A short connecting rod is wanted between a crank and a fixed pin in a toy that rears up and lies down. Both pins are moulded plastic, 5.2 mm across, and parallel. Their centres must be held 42.2 mm apart, since this length sets both end postures.

On each pin there is 2.1 mm of room along the axis, between a shoulder and an 8 mm retaining washer. The link has to swing freely there for the life of the toy, at up to 25 turns a minute.

If a child forces the body while it rests in a posture, the link is pulled or pushed with up to 160 N before a clutch lets go. Dry indoor air, some grease. Yearly need: 150,000.

The load runs straight from pin to pin, so a flat strip is enough. I stamp it from galvanised sheet 1.5 mm thick, which leaves 0.6 mm of end play in the 2.1 mm room. Both eyes are pierced in one stroke, so the tool fixes the 42.2 mm, not the press operator.

The eyes are 5.4 mm, for 0.2 mm of play on the pins. With an outline 8.4 mm wide, 1.5 mm of metal stays on each side of an eye: 160 / (2 × 1.5 × 1.5) = 36 MPa, far below yield. The width also gives the 8 mm washers a full face to run on.

The pins decide the thickness more than the steel does. At 160 N the pressure on them is 160 / (5.2 × 1.5) = 21 MPa, and thinner sheet would raise it. Tumbling rounds the pierced edges, so that they do not cut in.

The model, in build123d:

```python
"""Link."""

import math
from build123d import *

REARED = 47
LYING = -21
CRANK_AT, HIP_ARM, HIP_ARM_AIM, OVER_REAR, OVER_LYING = (43, 17), 20, 100, 2, 2
LINK_W = 1.5
LINK_PIN = 5.2
LINK_EYE = 8.4


def polar(r, angle, centre=(0, 0)):
    return centre[0] + r * math.cos(math.radians(angle)), centre[1] + r * math.sin(math.radians(angle))


def hip_pin(pitch):
    return polar(HIP_ARM, HIP_ARM_AIM - pitch)


NEAR, FAR = (math.dist(CRANK_AT, hip_pin(pitch)) for pitch in (REARED + OVER_REAR, LYING - OVER_LYING))
LINK_L = round((FAR + NEAR) / 2, 1)

with BuildPart() as part:
    with BuildSketch():
        with Locations((LINK_L / 2, 0)):
            SlotCenterToCenter(LINK_L, LINK_EYE)
        with Locations((0, 0), (LINK_L, 0)):
            Circle(LINK_PIN / 2 + 0.1, mode=Mode.SUBTRACT)
    extrude(amount=LINK_W)

result = part.part
```
